The hip covers of a robot are thin ABS shells that can't hold a thread. Each needs two anchor points inside, four for a robot and 2,400 a year.

At the lower point the anchor stands on a steel plate, and an M4 screw comes up through it. At the upper point it hangs under a steel sheet, and an M4 shoulder screw with 8 mm of thread goes in from above.

Datum: the screw's axis, at the steel face of the lower point.
- The cover's inside is 17.3 mm outward, measured 8 mm up. It leans outward by 12.5° as it rises, at both points.
- Leave 0.3 mm for cement.

A hand may pull up or down on the cover with 50 N. Covers come off for service a few times in their life.

The cover is ABS, so an ABS block can be solvent-cemented to it and becomes part of it. I saw it from 16 mm square bar, with one end mitred at 12.5° to lie against the skin.

At mid-height the mitred end is 17 mm from the screw's axis, which leaves 0.3 mm for cement. The other end is 7 mm behind the axis, so 4.5 mm of plastic stays round the hole.

The cemented face is 16 × 16.4 mm. A 50 N pull on the skin acts 17 mm from the screw: 850 N mm over 717 mm³ is 1.2 MPa, which the joint bears easily.

A thread cut in ABS would wear out with service, so the 5 mm hole takes a melted-in M4 insert. It runs right through, and the insert goes in from below or above. One part serves both points.

The model, in CadQuery:

```python
"""Flank foot."""

from math import radians, tan
import cadquery as cq

BLOCK_W, FOOT_HEEL = 16, 7
FLANK_FEET = (12.5, 17, 44)
INSERT_D = 5


def foot(lean, hole, _):
    half = BLOCK_W / 2 * tan(radians(lean))
    return (
        cq.Workplane("YZ")
        .polyline([(-FOOT_HEEL, 0), (hole - half, 0), (hole + half, BLOCK_W), (-FOOT_HEEL, BLOCK_W)])
        .close()
        .extrude(BLOCK_W / 2, both=True)
        .copyWorkplane(cq.Workplane("XY"))
        .circle(INSERT_D / 2)
        .extrude(BLOCK_W, combine="cut")
    )


result = foot(*FLANK_FEET)
```
